This part closes the open end of a grapple's hydraulic cylinder, guides the rod and stops the piston. 600 a year.
- Datum: the barrel's open end, depths measured inward. The barrel is 80 mm outside.
- Thread M68 x 2 to 18 mm depth, then a relief, then a 63 mm bore from 25 mm on.
- An 8 mm oil port enters the bore at 41 mm depth and must stay open.
- The piston must stop at 43 mm depth.
- The rod is 39.9 mm, chromed. Its seal is 40 x 48 x 7, and its wiper 40 x 48 x 5 with a lip that stands out.
- The weld at the rod's eye comes within 14 mm of the barrel's end.
- 24 MPa inside. With a jaw shut, the oil and a push by the excavator can together press the piston on the part with 265 kN.
- Mud and grit outside. It must come out for new seals.

The rod runs directly in this part, so I turn it from ductile iron, which slides well on chrome and needs no separate bush. The 40 mm bore guides the rod over about 32 mm before the seal.

The piston's stop at 43 mm depth lies just beyond the middle of the oil port, and a full-width end would cover most of it. The first 5 mm are therefore turned down to 54 mm, which leaves a ring-shaped way for the oil. That nose still has 905 mm² of face, so 265 kN presses with 293 MPa, and the iron must be of a grade that yields above that.

Behind it a 62.9 mm land carries an O-ring with a back-up ring. Then comes the M68 x 2 thread, 14 mm long. Its teeth fill about three quarters of their 2,900 mm² cylinder, so 265 kN shears them with about 122 MPa; iron that yields above 293 MPa bears some 170 MPa in shear. An 80 mm head seats on the barrel's end and fixes the depth.

The head is only 10 mm long, to stay clear of the weld at the rod's eye. Four 6 mm holes in it take a pin spanner.

The part in build123d (millimetres):

```python
"""Gland. z = 0 is its inner end, 43 mm deep in the barrel, and z points out of the barrel: depth = 43 - z."""

import math
from collections import namedtuple
from build123d import *

Thread = namedtuple("Thread", "d pitch drill")
M68X2 = Thread(68, 2, 66)
LEAD_IN = 1
BARREL_D = 80
BORE, ROD_D = 63, 40
GLAND_NOSE_D, GLAND_NOSE_L, GLAND_LAND = 54, 5, 16
THREAD_RELIEF, GLAND_THREAD_L, GLAND_HEAD_L = 4, 18, 10
GLAND_ORING_GROOVE = (57.4, 6)
GLAND_ORING_LEVEL = 9
ROD_SEAL, ROD_SEAL_LEVEL = (48, 8), 33
WIPER = (48, 5)
WIPER_LEVEL = 46
WIPER_MOUTH = 44
GLAND_PLAY = 0.08
SPANNER_HOLE, GLAND_SPANNER_CIRCLE = 6, 66
GLAND_L = GLAND_NOSE_L + GLAND_LAND + THREAD_RELIEF + GLAND_THREAD_L + GLAND_HEAD_L
MIN_Z = (Align.CENTER, Align.CENTER, Align.MIN)


def polar(radius, angle, centre=(0, 0)):
    return (centre[0] + radius * math.cos(math.radians(angle)), centre[1] + radius * math.sin(math.radians(angle)))


def bolt_circle(diameter, count, start):
    return [polar(diameter / 2, start + k * 360 / count) for k in range(count)]


def outline(*corners):
    """A face through corners (x, y), or (x, y, radius) where the corner is rounded."""
    points, ends, edges = [Vector(c[0], c[1]) for c in corners], [], []
    for k, corner in enumerate(corners):
        here = points[k]
        if len(corner) == 2:
            ends.append((here, None, here))
            continue
        back, ahead = (points[k - 1] - here).normalized(), (points[(k + 1) % len(points)] - here).normalized()
        half = math.radians(back.get_angle(ahead)) / 2
        leg, rise = corner[2] / math.tan(half), corner[2] / math.sin(half) - corner[2]
        ends.append((here + back * leg, here + (back + ahead).normalized() * rise, here + ahead * leg))
    for k, (start, middle, end) in enumerate(ends):
        if (start - ends[k - 1][2]).length > 1e-4:
            edges.append(Edge.make_line(ends[k - 1][2], start))
        if middle is not None:
            edges.append(Edge.make_three_point_arc(start, middle, end))
    return Face(Wire(edges))


def section(*points):
    """Half the section of a round piece, as (diameter, z)."""
    return Plane.XZ * outline(*[(d / 2, z) for d, z in points])


def tube_section(outer, inner, z0, z1, outer_lead=0, inner_lead=0):
    """Half the section of a ring, with lead-in chamfers at both ends."""
    points = [(outer - 2 * outer_lead, z0), (outer, z0 + outer_lead), (outer, z1 - outer_lead), (outer - 2 * outer_lead, z1),
              (inner + 2 * inner_lead, z1), (inner, z1 - inner_lead), (inner, z0 + inner_lead), (inner + 2 * inner_lead, z0)]
    return section(*dict.fromkeys(points))


Drilling = namedtuple("Drilling", "at along d depth thread thread_depth", defaults=(None, 0))


def drill(holes):
    """Cuts drilled and tapped holes, with the drill's point, out of the piece being built."""
    for hole in holes:
        point = hole.d / 2 / math.tan(math.radians(59))
        mouth = [(hole.thread.d, -1), (hole.thread.d, hole.thread_depth), (hole.d, hole.thread_depth)] if hole.thread else [(hole.d, -1)]
        cutter = Solid.revolve(section((0, -1), *mouth, (hole.d, hole.depth), (0, hole.depth + point)), 360, Axis.Z)
        add(Plane(hole.at, z_dir=hole.along) * cutter, mode=Mode.SUBTRACT)


GLAND_RELIEF_FROM = GLAND_NOSE_L + GLAND_LAND
GLAND_HEAD_FROM = GLAND_L - GLAND_HEAD_L
GLAND_D = BORE - GLAND_PLAY
GLAND_PROFILE = [(GLAND_NOSE_D, 0), (GLAND_NOSE_D, GLAND_NOSE_L), (GLAND_D - 2 * LEAD_IN, GLAND_NOSE_L), (GLAND_D, GLAND_NOSE_L + LEAD_IN),
                 (GLAND_D, GLAND_RELIEF_FROM + THREAD_RELIEF - 1), (M68X2.d, GLAND_RELIEF_FROM + THREAD_RELIEF + 1.5), (M68X2.d, GLAND_HEAD_FROM), (BARREL_D, GLAND_HEAD_FROM)]
GLAND_OUTER_GROOVES = [(GLAND_ORING_GROOVE[0], GLAND_ORING_LEVEL, GLAND_ORING_GROOVE[1]), (M68X2.d - 3, GLAND_HEAD_FROM - THREAD_RELIEF, THREAD_RELIEF)]
GLAND_INNER_GROOVES = [(ROD_SEAL[0], ROD_SEAL_LEVEL, ROD_SEAL[1]), (WIPER[0], WIPER_LEVEL, WIPER[1])]
GLAND_HOLES = [Drilling((*at, GLAND_L), (0, 0, -1), SPANNER_HOLE, 5) for at in bolt_circle(GLAND_SPANNER_CIRCLE, 4, 45)]

with BuildPart() as gland:
    revolve(section((ROD_D + 2 * LEAD_IN, 0), *GLAND_PROFILE, (BARREL_D, GLAND_L - LEAD_IN), (BARREL_D - 2 * LEAD_IN, GLAND_L),
                    (WIPER_MOUTH + LEAD_IN, GLAND_L), (WIPER_MOUTH, GLAND_L - LEAD_IN / 2), (WIPER_MOUTH, WIPER_LEVEL), (ROD_D, WIPER_LEVEL), (ROD_D, LEAD_IN)), Axis.Z)
    for diameter, z, width in GLAND_OUTER_GROOVES:
        revolve(tube_section(BARREL_D, diameter, z, z + width), Axis.Z, mode=Mode.SUBTRACT)
    for diameter, z, width in GLAND_INNER_GROOVES:
        with Locations((0, 0, z)):
            Cylinder(diameter / 2, width, align=MIN_Z, mode=Mode.SUBTRACT)
    drill(GLAND_HOLES)

result = gland.part
```
